Each of the chamber's two wafer lifts has a carriage on a lead screw under the body, and we must keep fingers out of it.

Datum: the lift shaft's axis at the body's underside, x away from the chamber, z up.

- Lift plate: x = -28 to 75, 63 wide, z = -8 to 0. Both flanks have M3 threads at x = 14 and 38, z = -4.
- Carriage: from x = -16 to 64, up to 60 wide.
- Fixed stop plate under the carriage: underside at z = -75.
- Two motor screw heads at x = 67.5, y = ±15.5 reach down to z = -11.
- Wire bundles leave sideways at x = -8, on one side or both; their clips reach down to z = -14.3.
- The round lamp module, 236 mm across, stands on the inner side; its nearest point is at x = -30.

The guard carries only the push of a hand. We need 300 a year.

I drew the guard with a floor and four walls. The lamp module alone doesn't close the inner side, as the last paragraph shows. I make it as a tray of 1 mm 5052-H32, cut by laser, bent and anodised black, with no welds.

The side walls stand 63 mm apart. They lie on the lift plate's flanks, take its M3 screws, and clear the 60 mm carriage by 1.5 mm each side. They end 0.5 mm below the body. The floor lies against the stop plate.

The end wall stands 2 mm beyond the carriage and stops at z = -12, 1 mm under the motor's screw heads. It is 60 mm wide, so each corner keeps a 1.5 mm gap and the walls fold up without meeting.

A notch 11 mm wide runs down to z = -18 for the wires. Both side walls have one, so the same guard fits either lift. 
An open end at x = -22 would be 8 mm short of the lamp module in the middle and, as the module is round, 12 mm at the side walls. A finger fits in there and reaches the carriage, whose nose is only 6 mm inside. So a fourth wall like the end wall closes the tray: 60 mm wide, its inner face at x = -22 and its top at z = -13. That is 1 mm under the heads of the lift plate's own screws, and the 5 mm left below the plate is too narrow for a finger. The side walls start at x = -20.5, which keeps the 1.5 mm gap at these corners too. The new wall stands 7 mm clear of the lamp module.

The model, in OpenSCAD:

```openscad
// Lift guard. A tray round carriage and screw, with walls on all four sides.

$fn = 96;
eps = 0.01;

CLEAR_M3 = 3.4;
LIFT_PLATE_W = 63;
LIFT_PLATE_T = 8;
CARRIAGE_Z = -71;
STOP_PLATE_T = 4;
LIFT_CLIP_X = -8;
GUARD_T = 1;
GUARD_X = [-22, 66];
GUARD_TOP_Z = -0.5;
GUARD_END_Z = -12;
GUARD_INNER_Z = -13;  // under the heads of the lift plate's screws
GUARD_SCREW_X = [14, 38];
GUARD_NOTCH_W = 11;
GUARD_NOTCH_Z = -18;  // the leads leave here

GUARD_FLOOR = CARRIAGE_Z - STOP_PLATE_T;

inner = GUARD_X[0];
outer = GUARD_X[1];
side = (LIFT_PLATE_W + GUARD_T) / 2;
bottom = GUARD_FLOOR - GUARD_T;
end_half = LIFT_PLATE_W / 2 - 1.5;
tray_start = inner + 1.5;
tray_end = outer - 1.5;

module rectangle(x0, x1, y0, y1, r) {
    translate([x0 + r, y0 + r])
        offset(r = r)
            square([x1 - x0 - 2 * r, y1 - y0 - 2 * r]);
}

// A rectangle from the origin with its lower right corner rounded.
module bend(x, y, r) {
    hull() {
        square([x - r, y]);
        translate([0, r]) square([x, y - r]);
        translate([x - r, r]) circle(r);
    }
}

// The section of a sheet that runs along x and is bent square upwards; outside sizes.
module folded(run, rise, thickness, radius) {
    difference() {
        bend(run, rise, radius + thickness);
        translate([-eps, thickness])
            bend(run - thickness + eps, rise, radius);
    }
}

// Floor and side walls, seen along x.
module tray_section() {
    for (m = [0, 1])
        mirror([m, 0])
            folded(side + GUARD_T / 2, GUARD_TOP_Z - bottom + eps, GUARD_T, GUARD_T);
}

// Outline of the side walls with the notch and the screw holes, seen along y.
module side_view() {
    difference() {
        rectangle(tray_start, tray_end, bottom - 10, GUARD_TOP_Z, 2);
        translate([LIFT_CLIP_X, 0])
            rectangle(-GUARD_NOTCH_W / 2, GUARD_NOTCH_W / 2, GUARD_NOTCH_Z, 10, 5);
        for (x = GUARD_SCREW_X)
            translate([x, -LIFT_PLATE_T / 2])
                circle(d = CLEAR_M3);
    }
}

module guard() {
    intersection() {
        translate([tray_start - eps, 0, bottom])
            rotate([90, 0, 90])
                linear_extrude(tray_end - tray_start + 2 * eps)
                    tray_section();
        rotate([90, 0, 0])
            linear_extrude(2 * LIFT_PLATE_W, center = true)
                side_view();
    }

    // end wall
    translate([0, 0, bottom])
        rotate([90, 0, 0])
            linear_extrude(2 * end_half, center = true)
                folded(outer + GUARD_T, GUARD_END_Z - bottom, GUARD_T, GUARD_T);

    // inner wall, towards the lamp module
    translate([0, 0, bottom])
        rotate([90, 0, 0])
            linear_extrude(2 * end_half, center = true)
                mirror([1, 0])
                    folded(GUARD_T - inner, GUARD_INNER_Z - bottom, GUARD_T, GUARD_T);
}

guard();
```
